- Long web that holds the upper and lower skins of a drone's outer wing apart near the front, so that the thin skins do not buckle when the aircraft lands on its wing-tip fins.
- Stations are measured outward from the centreline. The web may start at 283 mm; the tip rib's face is at 860 mm.
- It runs 18.2° off the span direction.
- Inner faces of the skins, from the chord plane: +18.9 and −10.0 mm at 283; +9.3 and −4.8 mm at 859; straight between.
- Four ribs, 1.5 mm thick and square to the span, cross with their near faces at 400, 520, 640 and 760 mm. They come down from above and are slotted from below to the web's mid-height.
- Skins: PC-ABS, 0.7 mm, −10 to 55 °C.
- Landing load at the wing tip: 60 N along the flight direction and 30 N sideways on each of the fin's two feet.
- 200 a year, for left and right wings.

A web that only spaces two skins needs little section but a continuous bond along both edges. I cut it from 0.8 mm PC-ABS sheet. Being the skins' own material, it does not pull on the glue when the wing heats up.

It is 606 mm long and tapers with the wing, from about 28 mm high to 14 mm. Its edges stay 0.18 mm short of the skins for adhesive, and its end is 1 mm short of the tip rib.

Four slots from mid-height up receive the ribs. They are 2.1 mm wide for a 1.5 mm rib, because the rib crosses at an angle.

Nineteen rounded openings, 22 mm long, lighten it. A rim of at least 3.5 mm stays along each skin, and posts of 9 mm or more stand between the openings. The rib slots fall in such posts, so no slot breaks into an opening.

The model, in build123d:

```python
"""Front web, drawn flat: x runs along the web from its inner end at station 283, y up from the chord plane, z through the sheet."""

import functools
import math
from bisect import bisect
from build123d import *

GLUE = 0.18  # glue line between a skin and what is bonded to it
FIT = 0.3  # play of printed and laser-cut pieces
WING_WALL = 0.7
STATIONS = (0, 0.004, 0.0125, 0.025, 0.05, 0.1, 0.15, 0.2, 0.3, 0.4, 0.5, 0.6, 0.7, 0.8, 0.9, 0.96, 1)
FOIL = {1: (0, 0.85, 1.55, 2.25, 3.3, 4.7, 5.6, 6.2, 6.7, 6.45, 5.6, 4.5, 3.25, 2, 0.9, 0.33, 0),
        -1: (0, 0.8, 1.35, 1.8, 2.35, 2.9, 3.15, 3.3, 3.35, 3.15, 2.85, 2.5, 2.1, 1.6, 0.92, 0.4, 0)}
TRAILING_EDGE = 0.7  # half its thickness
JOINT_X, TIP_X = 278, 880
JOINT_LEAD, JOINT_TRAIL, TIP_LEAD, TIP_TRAIL = 5, 332, 233, 392
SPAR_START = 283
RIB_XS = (400, 520, 640, 760)
RIB_T = 1.5
WEBS = {"Front web": (0.18, SPAR_START), "Middle web": (0.36, 408), "Rear web": (0.53, SPAR_START), "Trailing web": (0.72, SPAR_START)}  # share of the chord, x of the root
SHEAR_WEB_T, WEB_RIM, WEB_PITCH, WEB_POST = 0.8, 3.5, 30, 8  # they keep the skins from buckling up to 85 N on one foot
TIP_RIB_W = 20


def between(rows, x):
    """The row at x, on curves through the given rows that never overshoot them."""
    k = min(max(bisect([r[0] for r in rows], x) - 1, 0), len(rows) - 2)
    rate = lambda j, i: (rows[j + 1][i] - rows[j][i]) / (rows[j + 1][0] - rows[j][0])

    def slope(j, i):
        p, q = rate(max(j - 1, 0), i), rate(min(j, len(rows) - 2), i)
        return 2 * p * q / (p + q) if p * q > 0 else 0

    h = rows[k + 1][0] - rows[k][0]
    t = (x - rows[k][0]) / h
    return (x, *((1 + 2 * t) * (1 - t) ** 2 * rows[k][i] + t * (1 - t) ** 2 * h * slope(k, i) + t * t * (3 - 2 * t) * rows[k + 1][i] + t * t * (t - 1) * h * slope(k + 1, i) for i in range(1, len(rows[0]))))


def wing_row(x):
    share = (x - JOINT_X) / (TIP_X - JOINT_X)
    lead, trail = JOINT_LEAD + (TIP_LEAD - JOINT_LEAD) * share, JOINT_TRAIL + (TIP_TRAIL - JOINT_TRAIL) * share
    return x, lead, trail, trail - lead


@functools.cache
def foil_table(side):
    curve = Edge.make_spline([(100 * s, h) for s, h in zip(STATIONS, FOIL[side])], parameters=[math.sqrt(s) for s in STATIONS])
    return [(p.X / 100, p.Y / 100) for p in (curve @ (k / 300) for k in range(301)) if p.X >= 0]


def surface_z(row, y, side, wall=0.0):
    """Height of a wing section's upper or lower face at y, wall inside it."""
    _, lead, trail, chord = row

    def height(y):
        s = min(max((y - lead) / (trail - lead), 0), 1)
        return chord * between(foil_table(side), s)[1] + TRAILING_EDGE * s

    return side * (height(y) - wall * math.hypot(1, height(y + 0.5) - height(y - 0.5)))


def spaced(ends, count):
    return [ends[0] + (ends[1] - ends[0]) * k / count for k in range(count + 1)]


def opening(us, vs, radius=0.0, mode=Mode.SUBTRACT):
    """A rectangle between those pairs of coordinates, in the sketch in hand."""
    with Locations(((us[0] + us[1]) / 2, (vs[0] + vs[1]) / 2)):
        size = abs(us[1] - us[0]), abs(vs[1] - vs[0])
        RectangleRounded(*size, radius, mode=mode) if radius else Rectangle(*size, mode=mode)


def chord_y(x, share):
    _, lead, _, chord = wing_row(x)
    return lead + share * chord


def sweep_of(share):
    return math.atan(chord_y(JOINT_X + 1, share) - chord_y(JOINT_X, share))


def crossing(share, thickness, other):
    """The slot in a sheet of that thickness for the other one, where a rib crosses the spar or a web."""
    return other / math.cos(sweep_of(share)) + thickness * math.tan(sweep_of(share)) + FIT


WEB_END = TIP_X - TIP_RIB_W - 1


def web_edge(x, share, side):
    """Height of a web's upper (1) or lower (-1) edge."""
    return side * min(side * surface_z(wing_row(x), chord_y(x, share) + v, side, WING_WALL + GLUE) for v in (-SHEAR_WEB_T / 2, SHEAR_WEB_T / 2))


def web_middle(x, share):
    return (web_edge(x, share, 1) + web_edge(x, share, -1)) / 2


def wing_web(name):
    """Bonded to both skins, it parts them into narrow panels. The ribs are halved into it from above."""
    share, start = WEBS[name]
    along = lambda x: (x - start) / math.cos(sweep_of(share))
    with BuildPart() as web:
        with BuildSketch() as face:
            Polygon(*((along(x), web_edge(x, share, side)) for x, side in ((start, -1), (WEB_END, -1), (WEB_END, 1), (start, 1))), align=None)
            bays = [start, *(x + RIB_T / 2 for x in RIB_XS if x > start), WEB_END]
            for x in bays[1:-1]:
                slot = crossing(share, SHEAR_WEB_T, RIB_T)
                opening((along(x) - slot / 2, along(x) + slot / 2), (web_middle(x, share), 30))
            for ends in zip(bays, bays[1:]):
                posts = spaced(ends, round((ends[1] - ends[0]) / WEB_PITCH))
                for a, b in zip(posts, posts[1:]):
                    height = math.floor(web_edge(b, share, 1) - web_edge(b, share, -1) - 2 * WEB_RIM)
                    if height >= WEB_RIM:
                        with Locations((along((a + b) / 2), web_middle((a + b) / 2, share))):
                            SlotOverall(WEB_PITCH - WEB_POST, min(height, WEB_PITCH - WEB_POST - 1), mode=Mode.SUBTRACT)
        extrude(face.sketch, amount=SHEAR_WEB_T)
    return web.part


def make_front_web():
    return wing_web("Front web")


def make_middle_web():
    return wing_web("Middle web")


def make_rear_web():
    return wing_web("Rear web")


def make_trailing_web():
    return wing_web("Trailing web")


result = [web for name, web in zip(WEBS, (make_front_web(), make_middle_web(), make_rear_web(), make_trailing_web())) if name == 'Front web'][0]
```
